Lightning can flash over a 15 kV bushing and crack its porcelain. Two electrodes beside each bushing should draw the arc into open air; this is the live one, at the top. Three per transformer, 600 a year.

Datum is the bushing's axis where it meets the tank cover.

- The part starts from a steel eye plate under the terminal nut. The plate is 7.94 thick, its middle plane is 346 up, and it ends in a flat nose 14 wide, 15 from the axis.
- The earthed electrode points upward, 105 from the axis, with its tip at 141.
- The air gap between the two tips must be 147. The next shortest path, between neighbouring bushings' caps, is 153.
- The porcelain's sheds have a radius of 75.

It carries no current in service, only an arc until the upstream breaker trips, and no load but its own weight. It is exposed to rain and frost for the transformer's life.

The tip has to hang 147 above the lower electrode, so at 288, on the same line 105 from the axis. The eye is at 346. The simplest link is one round bar that goes outward and then down.

I use mild steel bar 7.94 in diameter. It is as thick as the eye plate, so it butts flush on the nose and is welded there. Steel is enough, since the bar carries current only during an arc. After welding, bar and eye are hot-dip galvanized together against the weather. Outdoors zinc can lose 2 µm a year, so 10 µm of plating could be gone in 5 years, while the 85 µm of a hot dip lasts about 40.

From the nose the bar runs out to 105, bends once through 90° with a radius of 12 on its middle line, and drops 58 from the eye's middle plane. The tip is cut square.

The gap is 6 shorter than the path between caps, so the arc prefers the horns. The bar's inner side stands 105 - 4 - 75 = 26 clear of the sheds, which keeps the arc off the porcelain.

The part in FreeCAD (millimetres):

```python
"""Upper horn, drawn upside down: +z points down to the tank cover.

Origin on the bushing's axis, in the eye's middle plane, 346 above the cover.
"""

import FreeCAD as App
import Part
from FreeCAD import Vector

RUBBER_SET = 3.2
ROD_D = 7.938
HV_TOP = 328
HV_CAP_H = 16
HV_CAP_SKIRT = 5
HV_CAP_Z = HV_TOP + RUBBER_SET - HV_CAP_SKIRT
HV_CAP_TOP = HV_CAP_Z + HV_CAP_H
HORN_OUT = 105
HORN_BEND = 12
HORN_EYE_T = 7.94
HORN_NOSE = (15, 14)
UPPER_HORN_TIP = 288
UPPER_HORN = (HORN_OUT, round(HV_CAP_TOP + HORN_EYE_T / 2 - UPPER_HORN_TIP))


def horn(reach, rise):
    """From the nose of its eye along +x, then along +z."""
    r = ROD_D / 2
    bend_x = reach - HORN_BEND
    out = Part.makeCylinder(r, bend_x - HORN_NOSE[0], Vector(HORN_NOSE[0], 0, 0), Vector(1, 0, 0))
    section = Part.Face(Part.Wire(Part.makeCircle(r, Vector(bend_x, 0, 0), Vector(1, 0, 0))))
    bend = section.revolve(Vector(bend_x, 0, HORN_BEND), Vector(0, -1, 0), 90)
    up = Part.makeCylinder(r, rise - HORN_BEND, Vector(reach, 0, HORN_BEND))
    return out.multiFuse([bend, up]).removeSplitter()


result = horn(*UPPER_HORN)
Part.show(result)
```
